- Ends the stroke of a robot's vertical shaft; one sits near each end.
- Shaft: 20 mm, hardened, with ball tracks, greased. It must not be drilled or grooved.
- A 34 mm urethane ring, 3 mm thick, lies between the collar and the ball nut that it meets. The nuts are 39 and 43.5 mm across.
- The collar passes through 41 mm openings in the covers.
- The lower one has 10.5 mm of shaft between a tool holder and its ring. The upper one ends flush with the shaft's top.
- At the ends of the working stroke the upper ring is still 7 mm short of its nut, and the lower ring 8 mm.
- Worst blow: 6.8 kg at 1 m/s, with the turning nut, pulleys and motor behind it: about 8 J.
- It must be removable, since the shaft is fitted first. 6,000 a year.

A hard shaft that may not be cut calls for a clamp. I slit a 36 mm ring on one side, 1.5 mm wide, and close it with one M4 screw across the slit. The outside covers the 34 mm urethane ring and clears the openings, by 1.4 mm at the screw's head; the 10 mm length fits the lower place.

The screw sits 14 mm from the axis, with its head in a 7.5 mm counterbore, and has about 7 mm of thread beyond the slit. It is of class 12.9, tightened to 6 kN (about 4 N m), and presses each half on the shaft with about twice that. With friction of 0.1 the collar holds roughly 4 x 0.1 x 6 = 2.4 kN. A full-speed blow may therefore push it 8 / 2.4 = 3.3 mm along the shaft, which has to be tested. At 3.5 kN the screw would hold only 4 x 0.1 x 3.5 = 1.4 kN, and the collar would slide 8 / 1.4 = 6 mm.

In the places given, the collars have no room even for 3.3 mm: the upper one would keep 6.7 mm of shaft, and a third blow could throw it off; the lower one would strike the tool holder after 0.5 mm. I therefore ask the designer of the shaft's assembly to set both collars 5 mm further from the shaft's ends. That gives the upper one 5 mm to slide and the lower one 5.5 mm, and leaves the rings 2 and 3 mm short of the nuts in work. After a blow the collar must be set back, since a second one would need 6.7 mm in all.

C45 bears the clamping strain and thread. It is turned from bar, then drilled, tapped, slit and nickel plated.

CAD program (build123d, mm):

```python
"""Stop collar."""

import math
from collections import namedtuple
from build123d import *

UP = (0, 0, 1)
FORWARD = (0, -1, 0)
PITCH = {3: 0.5, 4: 0.7, 5: 0.8, 6: 1, 8: 1.25, 10: 1.5}  # ISO 261 coarse
CLEARANCE = {3: 3.4, 4: 4.5, 5: 5.5, 6: 6.6, 8: 9, 10: 11}  # ISO 273 medium
TAP_DRILL = {3: 2.5, 4: 3.3, 5: 4.2, 6: 5, 8: 6.8, 10: 8.5}
DRILL_POINT = 140
LEAD_IN = 0.5
Holes = namedtuple("Holes", "kind d spots way depth blind", defaults=[False])


def both(size, about=0):
    return (about - size, about + size)


def lean(length, angle):
    return length * math.tan(math.radians(angle))


SHAFT_D = 20
COLLAR_D, COLLAR_T, COLLAR_SLIT, COLLAR_SCREW_X, COLLAR_SEAT = 36, 10, 1.5, 14, 4
# The M4 screw is of class 12.9, tightened to about 4 N m
COLLAR_HOLES = [Holes("drill", CLEARANCE[4], [(COLLAR_SCREW_X, COLLAR_SEAT, COLLAR_T / 2)], FORWARD, COLLAR_SEAT),
                Holes("tap", 4, [(COLLAR_SCREW_X, -COLLAR_SLIT / 2, COLLAR_T / 2)], FORWARD, 13)]


def round_sketch(d, spots=((0, 0),)):
    with BuildSketch() as sketch:
        with Locations(*spots):
            Circle(d / 2)
    return sketch.sketch


def box_sketch(x0, x1, y0, y1, radius=0):
    with BuildSketch() as sketch:
        with Locations(((x0 + x1) / 2, (y0 + y1) / 2)):
            Rectangle(abs(x1 - x0), abs(y1 - y0))
        if radius:
            fillet(sketch.vertices(), radius)
    return sketch.sketch


def polygon_sketch(points):
    area = sum(a[0] * b[1] - b[0] * a[1] for a, b in zip(points, [*points[1:], points[0]]))
    with BuildSketch() as sketch:
        Polygon(*(points if area > 0 else points[::-1]), align=None)
    return sketch.sketch


def pad(sketch, start, end, draft=0, plane=Plane.XY, mode=Mode.ADD):
    """Extrudes a sketch from one level of the plane to another; with draft it narrows on the way."""
    faces = [plane.offset(start) * face for face in sketch.faces()]
    way = plane.z_dir * math.copysign(1, end - start)
    faces = [face if face.normal_at().dot(way) > 0 else -face for face in faces]
    return extrude(faces, abs(end - start), dir=way, taper=draft, mode=mode)


def pocket(sketch, start, end, draft=0, plane=Plane.XY):
    return pad(sketch, start, end, draft, plane, Mode.SUBTRACT)


def chamfered(corners):
    """A turned outline of (radius, z) corners; a third number breaks that corner."""
    points = []
    for before, corner, after in zip([corners[-1], *corners], corners, [*corners[1:], corners[0]]):
        if len(corner) == 2:
            points.append(corner)
            continue
        for other in (before, after):
            share = corner[2] / math.dist(corner[:2], other[:2])
            points.append(tuple(a + (b - a) * share for a, b in zip(corner[:2], other[:2])))
    return points


def turned(corners, x=0, mode=Mode.ADD):
    return revolve(Pos(x, 0) * (Plane.XZ * polygon_sketch(chamfered(corners))), Axis((x, 0, 0), UP), mode=mode)


def pilot_drill(holes):
    """Diameter of the drill that comes first, and the depth of its full diameter."""
    d = {"drill": holes.d, "tap": TAP_DRILL.get(holes.d), "ream": holes.d - (0.2 if holes.d < 13 else 0.25)}[holes.kind]
    beyond = {"drill": 0, "tap": 3 * PITCH.get(holes.d, 0), "ream": 1}[holes.kind]
    return d, holes.depth + beyond * holes.blind


def drilled(*sets):
    for holes in sets:
        d, depth = pilot_drill(holes)
        outline = [(0, -0.5), (holes.d / 2, -0.5), (holes.d / 2, holes.depth)]
        outline += [(d / 2, holes.depth), (d / 2, depth), (0, depth + lean(d / 2, 90 - DRILL_POINT / 2))] if holes.blind else [(0, depth)]
        hole = turned(outline, mode=Mode.PRIVATE)
        with Locations(*(Plane(spot, z_dir=holes.way) for spot in holes.spots)):
            add(hole, mode=Mode.SUBTRACT)


def tube_outline(bore, outside, length):
    return [(bore / 2, 0), (outside / 2, 0), (outside / 2, length), (bore / 2, length)]


def collar_outline():
    return [(r, z, LEAD_IN) for r, z in tube_outline(SHAFT_D, COLLAR_D, COLLAR_T)]


COLLAR_COUNTERBORE = 7.5

with BuildPart() as collar:
    turned(collar_outline())
    pocket(round_sketch(COLLAR_COUNTERBORE, [(COLLAR_SCREW_X, COLLAR_T / 2)]), -COLLAR_SEAT, -COLLAR_D, plane=Plane.XZ)
    drilled(*COLLAR_HOLES)
    pocket(box_sketch(0, COLLAR_D, *both(COLLAR_SLIT / 2)), 0, COLLAR_T)

result = collar.part
```
